- Joins the two runners of a conveyor's castor stand into an H.
- The runners are steel tubes, 50 mm wide and 35 high. Their inner sides face each other 440 mm apart, and the part meets both at mid-length, square to them. Those sides have no openings there.
- On each runner's top, at mid-length, stands an upright that takes up 60 mm of the runner's length. Its inner face is level with the runner's inner side, and it needs a flat seat.
- Castors stand under the runners' ends and touch the floor up to 466 mm from this part's axis.
- Worst case: on an uneven floor the loaded machine, 156 kg, rests on two castors diagonally opposite. Each carries 765 N, which twists the part with 765 N x 0.466 m = 357 N m if nothing else helps.
- The stand is welded in house, then coated, and is used in dry, dusty halls.
- 300 a year.

Twist is the main load, and a closed section resists it far better than an open one. I use S235 tube, 50 x 35 x 2 mm, sawn square to 440 mm. Its wall's middle line encloses 48 x 33 = 1,584 mm², so 357 N m gives 357,000 / (2 x 1,584 x 2) = 56 MPa of shear in the plain wall.

The outside matches the runners' height, so the tube itself stands neither above nor below them. The weld's bead does: along the top it lies under the uprights' inner edges and would tip them outward. There it must be ground flush with the runners' tops before coating.

Both ends are shut by the runners once they are welded all round. A 4 mm hole in the lower wall, at mid-length, lets the heated air out; without it the air would blow through the last of the weld. Powder coating follows welding.

CAD program (FreeCAD, mm):

```python
"""Cross tube."""

import FreeCAD as App
import Part
from FreeCAD import Vector

FOOT_W = 50
FOOT_H = 35
FOOT_WALL = 2
POST_Y = 220  # middle to the inner side of a runner (foot) and of the upright on it


def span(length, y0, y1, z0, z1, radius):
    """A rounded rectangle by its edges, as a bar along X."""
    bar = Part.makeBox(length, y1 - y0, z1 - z0, Vector(-length / 2, y0, z0))
    corners = [e for e in bar.Edges if e.BoundBox.XLength > length / 2]
    return bar.makeFillet(radius, corners)


def stand_tube(length):
    outer = span(length, -FOOT_W / 2, FOOT_W / 2, 0, FOOT_H, FOOT_WALL + 0.5)
    inner = span(length, FOOT_WALL - FOOT_W / 2, FOOT_W / 2 - FOOT_WALL, FOOT_WALL, FOOT_H - FOOT_WALL, 0.5)
    return outer.cut(inner)


tube = stand_tube(2 * POST_Y)
tube = tube.cut(Part.makeCylinder(4 / 2, FOOT_WALL))  # vent for welding

result = tube
Part.show(result)
```
